This housing for a gripper's swivel drive, 600 a year, holds two 35 mm pistons that run along x at y = ±26 mm with 44 mm of stroke, and a pinion on the z axis between them; M40 × 1.5 caps close the cylinders at x = −93 and adjustable M40 × 1.5 stops at x = 93, where an M4 screw from below, at x = 84.5, limits each stop's turn. From the crossing of the pinion axis with the cylinders' plane, a 47 × 7 mm bearing lies flush with the underside at z = −27.5, a 41 × 8 mm bearing stands on a shoulder at z = 14.5, and a base is bolted on at z = 27.5 with M5 screws at x = ±29.5 and with M8 screws, in 12 mm centring sleeves, at x = ±41.5. Air at up to 8 bar comes from two M5 throttles at the −x end, or instead from two ports in the base at x = −52.5 and y = ±4, and must reach all four chambers, two round 4 mm switches sit beside the piston at y = −26, the width may reach 120 mm, and the budget allows one modest tool.

Four chambers need air from one end, and that decides the process. Two air ways run the full 186 mm; drilled at 4.2 mm they would be 44 diameters deep. An extrusion in 6063-T6 brings them for nothing, along with cored bores and 4.2 mm C-slots for the switches, so the one tool goes there.

The ways lie in the square far corners, at y = 46.5 and z = ±22.5, tapped M5 at both ends. Four cross drillings of 4.8 mm lead from them to the chambers and two more to the base's ports, and 5 mm balls close their mouths. Both broad faces are milled to 55 mm, which leaves 10 mm over each bore.

The bores are honed and hard anodised, because lip seals run in them. They widen to 36.6 mm beside the pinion and at the feed slots, so a seal meets no sharp edge as its piston goes in.

The model, in FreeCAD:

```python
"""Body."""

import math

import FreeCAD as App
import Part
from FreeCAD import Vector

PX = Vector(1, 0, 0)
NY = Vector(0, -1, 0)
PZ = Vector(0, 0, 1)
NZ = Vector(0, 0, -1)
SIDES = (-1, 1)
EDGE, LEAD_IN = 0.4, 0.8  # broken edges, and the chamfers that seals slide over


def polar(r, angle):
    return r * math.cos(math.radians(angle)), r * math.sin(math.radians(angle))


BORE, BORE_Y = 35, 26
BODY_L, BODY_W, BODY_H, FAR_BEVEL = 186, 107, 55, 2
FLANK_R, FLANK_AT, BAND_H = 50, (-4.5, -3), 14  # the upper arc of the near side, and the flat band between the arcs
SLOT_D, SLOT_SINK, SLOT_ANGLES = 4.2, 1.5, (13.5, 20.5)  # C-slots for round 4 mm switches
FLUTE_R, FLUTE_DEEP, FLUTE_ANGLES = 1.7, 1.2, (27, 33.5)
WAY_D, WAY_Y, WAY_Z = 4.2, 46.5, 22.5  # air ways A (above) and B (below), tapped M5 at both ends
WAY_TAP, WAY_TAP_DEPTH = 5, 7
CAP_THREAD = 40
MOUTH_D, MOUTH_DEEP, THREAD_END, RELIEF_D, RELIEF_END = 40.8, 3, 11, 40.5, 13.5  # from the throttle end
STOP_RELIEF_AT, STOP_RELIEF_END, STOP_SCREW_AT, STOP_SCREW_HOLE = 6.3, 10.7, 8.5, (3.3, 11, 4, 9)  # from the adjuster end
WIDE_BORE, LEAD_START, LEAD_END = BORE + 2 * LEAD_IN, 19.5, 21.5  # the bore's lead-in lies beyond the feed slots, so that no seal meets their edges
WINDOW_X, WINDOW_RAMP = 14.5, 2  # the bore is widened here too, and takes a piston's seal past the pinion's window untouched
FEED_X, FEED_D, FEED_SLOT_D, FEED_SLOT_W = 75, 4.8, 30, 3  # cross drillings, and the slots that open them into the bores
BODY_BALL = 5  # balls that close the drillings
BODY_BALL_SEAT = (BODY_BALL - 0.05, 1.5 * BODY_BALL)  # the reamed mouths that they are pressed into
FEEDS = [(-FEED_X, 1, 1), (FEED_X, 1, -1), (FEED_X, -1, 1), (-FEED_X, -1, -1)]  # x, way (A is 1), bore (far is 1)
FEED_END, FEED_SLOT_AT = {1: 30, -1: -13}, {1: (BORE_Y + 5, 8.5), -1: (6 - BORE_Y, 9)}
BIG_BEARING_OUTSIDE, BIG_BEARING_WIDTH, SMALL_BEARING_OUTSIDE = 47, 7, 41
BIG_FLOAT, SMALL_SEAT_Z, GEAR_ROOM_D, RING_RELIEF_D, RING_RELIEF = 0.5, 14.5, 31, 37, 0.5
ROOM_RING_D = 47
FACE_GROOVE_W = 2
FACE_GROOVE_DEEP = 1.15
TIMING_MARK = (2, 0.3)
BODY_MARK_X = 26.5
MOUNT_X = 41.5
MOUNT_D = 6.8
MOUNT_THREAD = 8
MOUNT_TAP_DEPTH = 20
SLEEVE_D = 12
SLEEVE_H = 6
PLATE_SCREW_X, PLATE_SCREW_HOLE = 29.5, (4.2, 14, 5, 11.5)
DRIVE_PORT_X, DRIVE_PORT_Y = 52.5, 4
DRIVE_PORTS = [(-DRIVE_PORT_X, side * DRIVE_PORT_Y) for side in SIDES]  # B, A
PORT_RING_DEEP = 0.75
DRIVE_RING_D = 6


def aim(at, z, x):
    """The place whose z axis points along z."""
    return App.Placement(Vector(*at), App.Rotation(x, z.cross(x), z, "ZXY"))


def revolved(points):
    """The solid of a closed outline of (r, z) corners."""
    corners = [Vector(a[0], 0, a[1]) for a, b in zip(points, points[1:] + points[:1]) if a != b]
    return Part.Face(Part.makePolygon(corners + corners[:1])).revolve(Vector(0, 0, 0), PZ, 360)


def turned(outline):
    """The solid of an outline that runs from one end of the axis to the other."""
    return revolved([(0, outline[0][1]), *outline, (0, outline[-1][1])])


def groove(root, outer, z, width):
    return revolved([(root / 2, z), (outer / 2, z), (outer / 2, z + width), (root / 2, z + width)])


def face_groove(ring_d):
    """The groove of an O-ring with that bore, from the face inward."""
    return groove(ring_d, ring_d + 2 * FACE_GROOVE_W, 0, FACE_GROOVE_DEEP)


def cut(piece, tool, places, along=PZ, seam=NY):
    """Takes the tool out of the piece, at each place, with its z axis along the way given and its seam on the side given."""
    return piece.cut([tool.transformed(aim(at, along, seam).toMatrix()) for at in places])


def drilled(d, depth, tap=0, tap_depth=0, point=118):
    """A drilled hole with its point and its thread; it starts outside the face."""
    tip = depth + d / 2 / math.tan(math.radians(point / 2))
    thread = [(tap / 2, -1), (tap / 2, tap_depth), (d / 2, tap_depth)] if tap else [(d / 2, -1)]
    return turned([*thread, (d / 2, depth), (0, tip)])


def seat(d, depth, edge=EDGE):
    """A flat-bottomed bore with its lead-in."""
    return turned([(d / 2 + edge, 0), (d / 2, edge), (d / 2, depth)] if edge else [(d / 2, 0), (d / 2, depth)])


def on(z, spots):
    return [(x, y, z) for x, y in spots]


def flank(radius, angle):
    """A place (y, z) on the upper near side, by its distance from the arc's centre."""
    y, z = polar(radius, 180 - angle)
    return FLANK_AT[0] + y, FLANK_AT[1] + z


def body_outline():
    """The face of the body's outline, at its throttle end."""
    x, high = -BODY_L / 2, BODY_H / 2
    top = Vector(x, *flank(FLANK_R, math.degrees(math.asin((high - FLANK_AT[1]) / FLANK_R))))
    band = Vector(x, -BODY_W / 2, BAND_H / 2)
    chord = top - band
    sagitta = FLANK_R - math.sqrt(FLANK_R ** 2 - (chord.Length / 2) ** 2)
    middle = (band + top) * 0.5 + Vector(0, -chord.z, chord.y) * (sagitta / chord.Length)
    upper = [top, Vector(x, BODY_W / 2 - FAR_BEVEL, high), Vector(x, BODY_W / 2, high - FAR_BEVEL)]
    lower = [Vector(p.x, p.y, -p.z) for p in reversed(upper)]
    low_band, low_middle = [Vector(p.x, p.y, -p.z) for p in (band, middle)]
    edges = [Part.Arc(band, middle, top).toShape()]
    edges += Part.makePolygon(upper + lower).Edges
    edges += [Part.Arc(lower[-1], low_middle, low_band).toShape(), Part.LineSegment(low_band, band).toShape()]
    return Part.Face(Part.Wire(edges))


def body_profile(bore):
    """The body's length of profile, with its slots, flutes, air ways and bores."""
    profile = body_outline().extrude(Vector(BODY_L, 0, 0))
    slots = [flank(FLANK_R - SLOT_SINK, angle) for angle in SLOT_ANGLES]
    flutes = [flank(FLANK_R + FLUTE_R - FLUTE_DEEP, angle) for angle in FLUTE_ANGLES]
    for d, spots in ((SLOT_D, slots), (2 * FLUTE_R, flutes), (WAY_D, [(WAY_Y, WAY_Z)])):
        profile = cut(profile, seat(d, BODY_L, 0), [(-BODY_L / 2, y, side * z) for y, z in spots for side in SIDES], PX)
    return cut(profile, seat(bore, BODY_L, 0), [(-BODY_L / 2, y, 0) for y in (-BORE_Y, BORE_Y)], PX)


# place, direction, side of the seam, hole
CROSS_DRILLINGS = [((x, BODY_W / 2, way * WAY_Z), NY, Vector(0, 0, -way), (FEED_D, BODY_W / 2 - FEED_END[bore])) for x, way, bore in FEEDS]
CROSS_DRILLINGS += [((-DRIVE_PORT_X, BODY_W / 2, way * WAY_Z), NY, NZ, (FEED_D, BODY_W / 2 - way * DRIVE_PORT_Y + 1)) for way in SIDES]
DRIVE_DROPS = [((-DRIVE_PORT_X, way * DRIVE_PORT_Y, BODY_H / 2), NZ, NY, (3.7, BODY_H / 2 - way * WAY_Z)) for way in SIDES]
FEED_SLOTS = [(x, FEED_SLOT_AT[bore][0], way * FEED_SLOT_AT[bore][1]) for x, way, bore in FEEDS]
MOUNTS = [(side * MOUNT_X, 0) for side in SIDES]
PLATE_SCREWS = [(side * PLATE_SCREW_X, 0) for side in SIDES]
STOP_SCREWS = [(BODY_L / 2 - STOP_SCREW_AT, side * BORE_Y) for side in SIDES]


def mouth(side):
    """A bore's outline from the body's end inward: for an end cap, or on the positive side for a stop sleeve."""
    r, wide, relief = CAP_THREAD / 2, WIDE_BORE / 2, RELIEF_D / 2
    cap = [(MOUTH_D / 2 + EDGE, 0), (MOUTH_D / 2, EDGE), (MOUTH_D / 2, MOUTH_DEEP), (r, MOUTH_DEEP), (r, THREAD_END), (relief, THREAD_END), (relief, RELIEF_END), (wide, RELIEF_END)]
    stop = [(MOUTH_D / 2, 0), (r, MOUTH_D / 2 - r), (r, STOP_RELIEF_AT), (relief, STOP_RELIEF_AT), (relief, STOP_RELIEF_END), (wide + EDGE, STOP_RELIEF_END), (wide, STOP_RELIEF_END + LEAD_IN)]
    return [*(stop if side > 0 else cap), (wide, LEAD_START), (BORE / 2, LEAD_END)]


def mount_hole():
    """A hole right through the body, tapped from both faces."""
    r, thread, far = MOUNT_D / 2, MOUNT_THREAD / 2, BODY_H - MOUNT_TAP_DEPTH
    return turned([(thread, -1), (thread, MOUNT_TAP_DEPTH), (r, MOUNT_TAP_DEPTH), (r, far), (thread, far), (thread, BODY_H + 1)])


top = BODY_H / 2
window = [(BORE / 2, -WINDOW_X - WINDOW_RAMP), (WIDE_BORE / 2, -WINDOW_X), (WIDE_BORE / 2, WINDOW_X), (BORE / 2, WINDOW_X + WINDOW_RAMP)]
body = body_profile(BORE)
for side in SIDES:
    inward = Vector(-side, 0, 0)
    body = cut(body, turned(mouth(side)), [(side * BODY_L / 2, y, 0) for y in (-BORE_Y, BORE_Y)], inward)
    body = cut(body, seat(WAY_TAP, WAY_TAP_DEPTH, 0), [(side * BODY_L / 2, WAY_Y, z) for z in (-WAY_Z, WAY_Z)], inward)
    body = cut(body, seat(SLEEVE_D, SLEEVE_H / 2 + 0.1), on(side * top, MOUNTS), Vector(0, 0, -side))
body = cut(body, mount_hole(), on(-top, MOUNTS))
body = cut(body, turned(window), [(0, y, 0) for y in (-BORE_Y, BORE_Y)], PX)
body = cut(body, seat(BIG_BEARING_OUTSIDE, BIG_BEARING_WIDTH + BIG_FLOAT), [(0, 0, -top)])
body = cut(body, seat(GEAR_ROOM_D, BODY_H, 0), [(0, 0, -top)])
body = cut(body, drilled(*STOP_SCREW_HOLE), on(-top, STOP_SCREWS))
body = cut(body, drilled(*TIMING_MARK), [(BODY_MARK_X, 0, -top)])
body = cut(body, seat(SMALL_BEARING_OUTSIDE, top - SMALL_SEAT_Z), [(0, 0, top)], NZ)
body = cut(body, seat(RING_RELIEF_D, top - SMALL_SEAT_Z + RING_RELIEF, 0), [(0, 0, top)], NZ)
body = cut(body, face_groove(ROOM_RING_D), [(0, 0, top)], NZ)
body = cut(body, seat(DRIVE_RING_D, PORT_RING_DEEP, 0), on(top, DRIVE_PORTS), NZ)
body = cut(body, drilled(*PLATE_SCREW_HOLE), on(top, PLATE_SCREWS), NZ)
for at, along, seam, hole in CROSS_DRILLINGS + DRIVE_DROPS:
    body = cut(body, drilled(*hole), [at], along, seam)
body = cut(body, seat(*BODY_BALL_SEAT, 0), [drilling[0] for drilling in CROSS_DRILLINGS], NY, NZ)
body = cut(body, seat(FEED_SLOT_D, FEED_SLOT_W, 0), [(x - FEED_SLOT_W / 2, y, z) for x, y, z in FEED_SLOTS], PX)

result = body.removeSplitter()
Part.show(result)
```
